- Forms both front legs of a 26 kg vertical-landing drone; a third foot is at the tail.
- Datum: the middle of the mounting face under the belly, 174 above the ground.
- The belly offers a flat seat, 132 long across the aircraft.
- Four M5 bolts come up from below, 48 to each side and 13 ahead and behind.
- Ground contact: about 188 to each side and 66 ahead of the datum. Separate foot caps go over the ends and are made to suit.
- Standing load: about 100 N per foot.
- Landing at 0.5 m/s: each leg must absorb 1.25 J and spring back, flight after flight.
- Wet grass, grit and stones.
- 120 a year, without formed-to-shape tooling.

A leg that absorbs energy without dampers has to be a spring, so I want high yield strength and some length to flex. One strip of 7075-T6, 5 mm thick, makes both legs and needs no joint in the middle.

The strip is 48 mm wide on its seat and narrows to 22 mm at the feet, since the bending moment falls that way. At 1.25 J a leg gives about 9 mm under 270 N. Where it leaves the seat, 270 N × 122 mm / 200 mm³ = 165 MPa, far below yield.

The bends turn 66° on an inner radius of 68 mm. Tight bends crack this alloy; here the outer fibre stretches only about 3.5%. The forward sweep of 66 mm is cut into the flat blank, so each leg needs only a simple roll.

The last 14 mm of each leg keeps a constant width for its foot cap. The bolt holes are 5.5 mm.

CAD program (build123d, mm):

```python
"""Leg bow.

The origin is on the ground, 174 straight below the middle of the mounting face; X runs to the left, Y aft, Z up.
"""

import math
from build123d import *

LEG_Y, FOOT_Y, LEG_TOP, LEG_T, LEG_FLAT, LEG_R, LEG_ANGLE, LEG_W, FOOT_W, LEG_L, FOOT_L = 432, 366, 174, 5, 66, 68, 66, 48, 22, 134, 14
LEG_BOLT_X = 48
LEG_BOLT_Y = 13
LEG_BOLTS = [(x * LEG_BOLT_X, y * LEG_BOLT_Y) for x in (-1, 1) for y in (-1, 1)]


def steps(a, b, count):
    return [a + (b - a) * k / (count - 1) for k in range(count)]


def block(x0, x1, y0, y1, z0, z1):
    return Solid.make_box(x1 - x0, y1 - y0, z1 - z0, Plane((x0, y0, z0)))


ALONG_X = Rot(0, 90, 0)
LEG_ARC = math.radians(LEG_ANGLE) * (LEG_R + LEG_T / 2)
LEG_PIVOT = Pos(LEG_FLAT, 0, LEG_TOP - LEG_T - LEG_R)


def leg_edge(s):
    """Centre and width of the strip, s along it from the start of the bend."""
    t = min(s / (LEG_ARC + LEG_L - FOOT_L), 1)
    return (FOOT_Y - LEG_Y) * t, LEG_W + (FOOT_W - LEG_W) * t


def leg_place(s):
    """In the middle of the strip, X along it."""
    return LEG_PIVOT * Rot(0, LEG_ANGLE * min(s / LEG_ARC, 1), 0) * Pos(max(s - LEG_ARC, 0), leg_edge(s)[0], LEG_R + LEG_T / 2)


def section(s):
    return leg_place(s) * ALONG_X * Wire.make_rect(LEG_T, leg_edge(s)[1])
leg = [Solid.make_loft([section(s) for s in steps(0, LEG_ARC, 7)]), Solid.make_loft([section(LEG_ARC + s) for s in (0, LEG_L - FOOT_L, LEG_L)], ruled=True)]
with BuildPart() as bow:
    add(block(0, LEG_FLAT, -LEG_W / 2, LEG_W / 2, LEG_TOP - LEG_T, LEG_TOP))
    add(leg)
    mirror(about=Plane.YZ)
    with Locations(*[(x, y, LEG_TOP) for x, y in LEG_BOLTS]):
        Hole(2.75)

result = bow.part
```
